Please design the panel that closes the right flank of a small street sweeper between its front brush and rear wheel. It keeps feet and stones away from the sweeping gear and comes off for brush changes.

Measure y rearward from the front fixing, and heights from the ground. Three tabs with M5 threads stand at y 0, 270 and 565, height 338. Their faces lie in one plane, 421.5 from the machine's centre plane at height 380 and leaning 3° inward toward the ground.

The rear tyre is 360 across, centred at y 760, height 180. The front brush is centred at y -212; it is 450 across near the ground and 206 at height 125. Behind the panel an arm swings, its outer face 392 from the centre plane, at heights from 175 up. The end of its pivot, at y 100 and height 222, reaches 404. A door covers everything above 367.

Leave 50 to the ground. Expect rain, grit and kicks. We need 100 a year.

The panel is about 730 long and hangs on three screws, so it needs stiffness more than strength. I take 1.5 mm DC01 steel, laser-cut, bent and powder coated, at about 2.6 kg. No tool is needed for 100 a year.

Rims 16 deep, folded inward on every edge but the top, stiffen it. They still clear the swinging arm by about 4. Each rim stops 2 short of its corner, so the bends do not meet.

The outline follows the neighbours. The rear edge slopes and clears the tyre by 15, and the lower front edge slopes back from the brush. The bottom stays 55 above the ground. The top ends at 380, tucked 13 behind the door, so the panel is let down that far before it comes off.

The three holes are 6.6 for M5 screws, which gives 0.8 each way for scatter in bending and welding.

The model, in CadQuery:

```python
"""Right skirt, drawn upright, without its lean of 3 degrees.

y = 0 lies 295 behind the front fixing, and z = 0 at height 380; SKIRT and SKIRT_SCREW_Z give heights from the ground.
The outer face is at x = 0, and the finished panel's rims point inward, to +x.
"""

import cadquery as cq

THIN = 1.5
CLEAR = {3: 3.4, 4: 4.5, 5: 5.5, 6: 6.6, 8: 9, 10: 11}
SKIRT_Z = 380
SKIRT_RIM = 16
SKIRT = ((-402, SKIRT_Z), (-388, 255), (-263, 58), (208, 58), (328, SKIRT_Z))
SKIRT_SCREWS, SKIRT_SCREW_Z = (-295, -25, 270), 338


def flange(plane, height, t, length):
    """A square flange whose bend starts at the plane's origin, on the sheet's outer face; its inside radius is 1.25 t."""
    r = 2.25 * t
    return (
        cq.Workplane(plane)
        .moveTo(-1, 0)
        .lineTo(0, 0)
        .tangentArcPoint((r, r), relative=False)
        .lineTo(r, height)
        .lineTo(r - t, height)
        .lineTo(r - t, r)
        .tangentArcPoint((0, t), relative=False)
        .lineTo(-1, t)
        .close()
        .extrude(length)
    )


def rimmed_sheet(corners, holes, d, rim):
    """A thin sheet along the frame, with a rim folded toward +x on each edge but the closing one."""
    sheet = (
        cq.Workplane("YZ")
        .polyline(corners)
        .close()
        .pushPoints(holes)
        .circle(d / 2)
        .extrude(THIN)
    )
    points = [cq.Vector(0, y, z) for y, z in corners]
    for a, b in zip(points, points[1:]):
        way = (b - a).normalized()
        outward = way.cross(cq.Vector(1, 0, 0))
        plane = cq.Plane(origin=b - way * 2, xDir=outward, normal=way * -1)
        sheet = sheet.union(flange(plane, rim, THIN, (b - a).Length - 4))
    return sheet


result = rimmed_sheet(
    [(y, z - SKIRT_Z) for y, z in SKIRT],
    [(y, SKIRT_SCREW_Z - SKIRT_Z) for y in SKIRT_SCREWS],
    CLEAR[6],
    SKIRT_RIM,
)
```
